A three-pole breaker, 54 mm wide and with a snap-on foot for EN 60715 rail 35 × 7.5 mm, needs its own support on the flat steel plate of an indoor transfer switch. Measured from the breaker's middle along the foot's centre line, the plate offers M4 threads at ±12.5 mm and 3 mm dowels, standing 4 mm proud, at ±20.5 mm; the support must keep its height within 0.1 mm, because a cam passes the breaker's rod by 0.2 mm, while the breaker is set up to 0.5 mm sideways. Forced hand operation can load the breaker with about 170 N in height (4 N m at 23 mm), 54 mm to one side of its middle, and 40,000 are needed a year, two for each switch.

The foot dictates the section: a hat 35 mm wide and 7.5 mm high, here in 1 mm DC01. A progressive die pierces, forms and parts it, and it is then zinc plated.

The length is 50 mm. With the breaker shifted by 0.5 mm, the rail's end still lies 27 − 0.5 − 25 = 1.5 mm inside the breaker's side, and all three poles hook onto it.

Two holes of 3.1 mm fit the dowels and hold the height there to 0.05 mm either way. Tilted in this play, the rail would put the rod off by 0.05 × 54/20.5 = 0.13 mm where the cam passes it, 54 mm from the middle. That is over the 0.1 mm allowed, and pushing the rail against both dowels while its screws are tightened helps only until forced hand operation makes it slip. So the dowel holes must become 3.05 mm high, which leaves 0.025 × 54/20.5 = 0.07 mm there, and one of them a slot 4 mm long along the rail, so that the dowels' spacing can't jam it. The screw holes are 4.5 mm, so the screws only clamp and don't fight the dowels. If the clamping slips, the nearer dowel takes at most 170 × (54 + 20.5)/41 = 309 N. In the 1 mm wall that is 309/(3 × 1) = 103 MPa, which mild steel bears.

The M4 heads lie in the trough. They end 4.1 mm above the plate, well below the breaker at 7.5 mm.

CAD program (CadQuery, mm):

```python
"""Rail."""

import cadquery as cq

M4_CLEAR = 4.5
PLAY = 0.1  # of a hole round its dowel
DOWEL_D = 3
RAIL_W, RAIL_H, RAIL_TROUGH, RAIL_T, RAIL_BEND = 35, 7.5, 27, 1, 0.8
RAIL_L, RAIL_HOLES, RAIL_PINS = 50, 25, 41
SIDES = (-1, 1)

outer, inner = RAIL_TROUGH / 2, RAIL_TROUGH / 2 - RAIL_T

# EN 60715 hat rail
rail = (
    cq.Workplane("YZ")
    .polyline([
        (-RAIL_W / 2, RAIL_H - RAIL_T),
        (-outer, RAIL_H - RAIL_T),
        (-outer, 0),
        (outer, 0),
        (outer, RAIL_H - RAIL_T),
        (RAIL_W / 2, RAIL_H - RAIL_T),
        (RAIL_W / 2, RAIL_H),
        (inner, RAIL_H),
        (inner, RAIL_T),
        (-inner, RAIL_T),
        (-inner, RAIL_H),
        (-RAIL_W / 2, RAIL_H),
    ])
    .close()
    .extrude(RAIL_L / 2, both=True)
)

# inside of the bends, then outside
rail = (
    rail.edges("|X")
    .filter(lambda e: abs(e.Center().y) < outer + 0.1 and RAIL_T / 2 < e.Center().z < RAIL_H - RAIL_T / 2)
    .fillet(RAIL_BEND)
)
rail = (
    rail.edges("|X")
    .filter(lambda e: abs(e.Center().y) < outer + 0.1 and not RAIL_T / 2 < e.Center().z < RAIL_H - RAIL_T / 2)
    .fillet(RAIL_BEND + RAIL_T)
)

result = (
    rail.copyWorkplane(cq.Workplane("XY"))
    .pushPoints([(s * RAIL_HOLES / 2, 0) for s in SIDES])
    .circle(M4_CLEAR / 2)
    .cutBlind(RAIL_T)
    .copyWorkplane(cq.Workplane("XY"))
    .pushPoints([(s * RAIL_PINS / 2, 0) for s in SIDES])
    .circle((DOWEL_D + PLAY) / 2)
    .cutBlind(RAIL_T)
)
```
